Hands lift a tube block, 7 N when full and up to 100 °C inside, by this cover. Heights count from the core's underside. The core's top is at 71, with four 29.8 mm wells at (±18, ±18) and a central pocket 8 mm wide and 9 mm deep, where a 3.5 mm tapping screw comes up. Silicone sealant joins the cover to the core round the wells' mouths and round the M4 screws' seats. M4 screws, heads 7 mm wide, seat at 52 at (-40.5, -24.5) and (40.5, 24.5). They must rise 8.4 mm, stay captive and take a 3 mm hexagon key from above. The core reaches x ±46 and y ±34, and 6 mm foam pads go inside the ends. Below, a foam collar of 114 x 84 mm with its top at -0.5 must be shut off. A fixed rim of 124 x 94 mm, top at -5, stands in a tray with its floor at -10; the block circles it at 1.5 mm radius and must shed drips outside it. 3,000 a year.

It touches metal at 100 °C and is wiped with ethanol, so it is moulded in PBT-GF30, with a 1.8 mm wall and 0.5° of draft.

The body is 110 x 73 mm. Its length leaves room for the pads at the ends, where it is gripped; the long sides lie only 0.7 mm from the core and get hot.

The flange, 142 x 106 mm, hangs to -7.2, so drips fall outside the rim and clear the tray's floor by 2.8 mm. Its inner ceiling presses up to 1 mm into the foam collar and shuts it off.

Round each screw a tube comes down to 0.3 mm above the core; the sealant fills this gap, so drips that enter by the key's hole don't run into the jacket. Near its top a 1.5 mm web with a 4.5 mm hole passes the key but not the head, and leaves the screw 11 mm to rise. The central boss takes the one fixing screw. The well openings are 30.8 mm, flush with the lead-ins, so a tube doesn't catch.

The part in FreeCAD (millimetres):

```python
"""Block jacket. Z counts from the flange's lower edge, 7.2 below the core's underside."""

import FreeCAD as App
import Part
from FreeCAD import Vector
from math import radians, tan


def grid(x, y):
    return [(i * x, j * y) for i in (-1, 1) for j in (-1, 1)]


DRAFT = 2
WELLS, WELL_D, WELL_LEAD = grid(18, 18), 29.8, 0.5  # tube 50 hole, for 50 mL conical tubes
CORE_H = 71
BLOCK_SCREWS, ACCESS_D = [(-40.5, -24.5), (40.5, 24.5)], 7.5
LUG_W, LUG_H, ACCESS_DEPTH, TRAP_T, KEY_WAY = 11, 52, 4, 1.5, 4.5  # the heads lie 17 under the top, trapped by a web that passes the key
JACKET_BOSS = 9
JACKET_W, JACKET_L, JACKET_R, JACKET_T, JACKET_H, JACKET_EDGE, JACKET_ROOT, JACKET_DRAFT = 110, 73, 3.5, 1.8, 80, 2, 3, 0.5
FLANGE_W, FLANGE_L, FLANGE_R, FLANGE_H = 142, 106, 15, 7.5


def rounded_wire(w, l, r, z):
    x, y = w / 2 - r, l / 2 - r
    centres = [(x, y), (-x, y), (-x, -y), (x, -y)]
    arcs = [Part.makeCircle(r, Vector(cx, cy, z), Vector(0, 0, 1), 90 * i, 90 * i + 90)
            for i, (cx, cy) in enumerate(centres)]
    edges = []
    for i, arc in enumerate(arcs):
        following = arcs[(i + 1) % 4]
        edges += [arc, Part.makeLine(arc.Vertexes[-1].Point, following.Vertexes[0].Point)]
    return Part.Wire(edges)


def drafted_block(w, l, r, z, z_end, grow):
    """Rounded block from z to z_end, its sides moved out by grow at z_end."""
    start = rounded_wire(w, l, r, z)
    end = rounded_wire(w + 2 * grow, l + 2 * grow, r + grow, z_end)
    return Part.makeLoft([start, end], True, True)


def level_faces(shape):
    """Horizontal faces, from the lowest to the highest."""
    return sorted([f for f in shape.Faces if f.BoundBox.ZLength < 0.001], key=lambda f: f.CenterOfMass.z)


def jacket_body(inset=0):
    flange_h = FLANGE_H - inset
    flange = drafted_block(FLANGE_W - 2 * inset, FLANGE_L - 2 * inset, FLANGE_R - inset,
                           0, flange_h, -flange_h * tan(radians(DRAFT)))
    upper = drafted_block(JACKET_W - 2 * inset, JACKET_L - 2 * inset, JACKET_R - inset,
                          JACKET_H - inset, flange_h, (JACKET_H - FLANGE_H) * tan(radians(JACKET_DRAFT)))
    body = flange.fuse(upper).removeSplitter()
    shoulder = level_faces(body)[1]
    outline = shoulder.OuterWire
    root = [e for w in shoulder.Wires if not w.isSame(outline) for e in w.Edges]
    body = body.makeFillet(JACKET_ROOT + inset, root)
    shoulder, top = level_faces(body)[1:]
    return body.makeFillet(max(JACKET_EDGE - inset, 0.5), shoulder.OuterWire.Edges + top.Edges)


def cone_down(r_bottom, r_top, h, x, y, z_top):
    return Part.makeCone(r_bottom, r_top, h, Vector(x, y, z_top - h))


tube, trap = CORE_H - LUG_H - 0.3, ACCESS_DEPTH + TRAP_T - JACKET_T
ceiling = JACKET_H - JACKET_T

jacket = jacket_body().cut(jacket_body(JACKET_T))

posts = [cone_down(3.4, 3.6, JACKET_BOSS, 0, 0, ceiling)]
for x, y in BLOCK_SCREWS:  # tubes round the block screws' heads
    posts.append(cone_down(LUG_W / 2 - 0.2, LUG_W / 2, tube, x, y, ceiling))
jacket = jacket.multiFuse(posts).removeSplitter()

for x, y in WELLS:
    jacket = jacket.cut(Part.makeCylinder(WELL_D / 2 + WELL_LEAD, JACKET_T, Vector(x, y, ceiling)))
jacket = jacket.cut(cone_down(1.45, 1.35, JACKET_BOSS, 0, 0, ceiling))
for x, y in BLOCK_SCREWS:
    jacket = jacket.cut(cone_down(ACCESS_D / 2 + 0.25, ACCESS_D / 2 + 0.05, tube - trap, x, y, ceiling - trap))
    jacket = jacket.cut(cone_down(ACCESS_D / 2 - 0.1, ACCESS_D / 2, ACCESS_DEPTH, x, y, JACKET_H))
    key_depth = ACCESS_DEPTH + TRAP_T
    jacket = jacket.cut(Part.makeCylinder(KEY_WAY / 2, key_depth, Vector(x, y, JACKET_H - key_depth)))

result = jacket.removeSplitter()
Part.show(result)
```
